This cover closes the underside of a small servo and takes the heads of the four screws that clamp its case. Taking the middle of the base as origin, an aluminium sleeve of 40.8 x 20.2 mm with 0.8 mm corners stands on it at z 2.9; the sleeve's inner end faces lie at x ±18.95 and are free for 5.2 mm either side of the centre line, while the 2 mm screws stand at x ±17.7, y ±7.4, with heads 3.4 across and 1 high that mustn't stand proud. Inside, a circuit board has its underside at z 1.9 and its end at x -17.5, over a foam pad to be squeezed to 0.9 mm, and a rubber grommet leaves at the -x end, with a neck 5.8 wide whose seat is at z 1.88 and an inner collar 6.8 wide; 50,000 are needed a year.

The cover is a shallow tray with detail on both faces, so I mould it in ABS. The squeezed pad sets the floor: 1.9 - 0.9 leaves it 1 mm thick. The side walls are 1.45 mm.

Each screw gets a boss of 2.6 mm radius, tied into its corner. The seat is sunk 1.5 mm, so the 1 mm head stays 0.5 mm inside the base, with 1.4 mm of plastic over it to carry the clamping force.

A lip at each end, 0.9 mm thick and 1 mm above the rim, enters the sleeve with 0.15 mm of play and locates the cover lengthwise. Each spans 10.1 mm, inside the free 10.4. At the lead the lip is parted by 7.2 mm, which clears the grommet's collar by 0.2 mm a side. The notch there forms the lower part of the neck's seat. At the other end the root of a whole lip would back the end wall for 10.1 mm and make it 2.5 mm thick, which is likely to show as a sink mark outside. So I part that lip by 7.2 mm too, root and all, which leaves a piece 1.45 mm long beside each boss. There the wall is still 2.5 mm thick, for 1.2 mm before the boss begins, so what sink is left keeps to a short patch beside each boss.

The outer walls have 1.5 degrees of draft and the tray 0.6. The lips' inner faces rise 2.9 mm from the floor, and upright they would drag as the cover leaves the mould, so the lips and their roots have 0.6 degrees as well, on all sides. They have their nominal size at the rim, where they meet the sleeve; the draft thins their tops by 0.02 mm.

The model, in CadQuery:

```python
"""Bottom cover."""

import math

import cadquery as cq

LENGTH, WIDTH, CORNER_R = 40.8, 20.2, 0.8
SLEEVE_Z0 = 2.9
DRAFT = 0.6
EDGE_R = 0.3
ROOT_R = 0.35
LEAD_IN = 0.3
PLAY = 0.05
SCREW_X, SCREW_Y, SCREW_HOLE = 17.7, 7.4, 2.2  # four case screws, driven from below
SLEEVE_WALL = 1.45
PORT_D = 2.4
PORT_WALL = 1
FLOOR, BASE_WALL, BASE_DRAFT = 1, 1.45, 1.5
SEAT_Z, SEAT_D, SEAT_BOSS_R = 1.5, 3.6, 2.6
LIP, LIP_Z, LIP_PLAY = 0.9, 3.9, 0.15
RELIEF = 0.2
BOARD_Z = 1.9
BOARD_T = 0.8
BOARD_TOP = BOARD_Z + BOARD_T
WIRE_D = 1.25
LEAD_Z = BOARD_TOP + WIRE_D / 2
NECK_SIZE = (5.8, 2.9)
COLLAR = 0.5
SCREWS = [(sx * SCREW_X, sy * SCREW_Y) for sx in (-1, 1) for sy in (-1, 1)]


def between_corners(length, width, radius):
    """A room's plan, less the four corner blocks, with its inside corners rounded."""
    x, y = SCREW_X - radius, SCREW_Y - radius
    block_corners = cq.selectors.BoxSelector((-x - PLAY, -y - PLAY, -1), (x + PLAY, y + PLAY, 1))
    return (
        cq.Sketch()
        .rect(length, 2 * y)
        .rect(2 * x, width)
        .clean()
        .vertices(block_corners)
        .fillet(radius)
        .reset()
        .vertices(">X or <X or >Y or <Y")
        .fillet(ROOT_R + 0.15)
        .reset()
    )


inside = (LENGTH - 2 * BASE_WALL, WIDTH - 2 * BASE_WALL)
plan = cq.Sketch().rect(LENGTH, WIDTH).vertices().fillet(CORNER_R).reset()
cover = (
    cq.Workplane("XY", origin=(0, 0, SLEEVE_Z0))
    .placeSketch(plan)
    .extrude(-SLEEVE_Z0, taper=BASE_DRAFT)
    .faces("<Z")
    .edges()
    .fillet(EDGE_R)
)

# Tray between the screw bosses
tray = (
    cq.Workplane("XY", origin=(0, 0, SLEEVE_Z0))
    .placeSketch(between_corners(*inside, SEAT_BOSS_R))
    .extrude(FLOOR - SLEEVE_Z0, taper=DRAFT)
    .faces("<Z")
    .edges()
    .fillet(ROOT_R)
)
cover = cover.cut(tray)

# A lip at each end enters the sleeve between its screw channels. One is parted for the grommet, the other so that its root doesn't thicken the whole end wall
lip_x = LENGTH / 2 - SLEEVE_WALL - LIP_PLAY - LIP / 2
lip_y0 = NECK_SIZE[0] / 2 + COLLAR + RELIEF
lip_y1 = SCREW_Y - PORT_D / 2 - PORT_WALL - LIP_PLAY
# Both have their nominal size at the rim, so that their inner faces are one drafted plane from floor to top
spread = 2 * (SLEEVE_Z0 - FLOOR) * math.tan(math.radians(DRAFT))
roots = (
    cq.Workplane("XY", origin=(0, 0, FLOOR))
    .rarray(2 * lip_x + LIP_PLAY + PLAY, lip_y0 + lip_y1, 2, 2)
    .rect(LIP + LIP_PLAY + PLAY + spread, lip_y1 - lip_y0 + spread)
    .extrude(SLEEVE_Z0 - FLOOR, taper=DRAFT)
)
lips = (
    cq.Workplane("XY", origin=(0, 0, SLEEVE_Z0))
    .rarray(2 * lip_x, lip_y0 + lip_y1, 2, 2)
    .rect(LIP, lip_y1 - lip_y0)
    .extrude(LIP_Z - SLEEVE_Z0, taper=DRAFT)
)
cover = cover.union(roots).union(lips).faces(">Z").edges().chamfer(LEAD_IN)

# Sunk screw seats, and the lower part of the grommet's notch
seat = (
    cq.Workplane("XZ")
    .polyline([
        (0, 0),
        ((SEAT_D + PLAY) / 2, 0),
        (SEAT_D / 2, SEAT_Z),
        (SCREW_HOLE / 2, SEAT_Z),
        (SCREW_HOLE / 2, SLEEVE_Z0),
        (0, SLEEVE_Z0),
    ])
    .close()
    .revolve(360, (0, 0), (0, 1))
)
for x, y in SCREWS:
    cover = cover.cut(seat.translate((x, y, 0)))
notch = cq.Workplane("XY", origin=(-LENGTH / 2, 0, LEAD_Z)).box(3 * BASE_WALL, *NECK_SIZE)
cover = cover.cut(notch)

result = cover
```
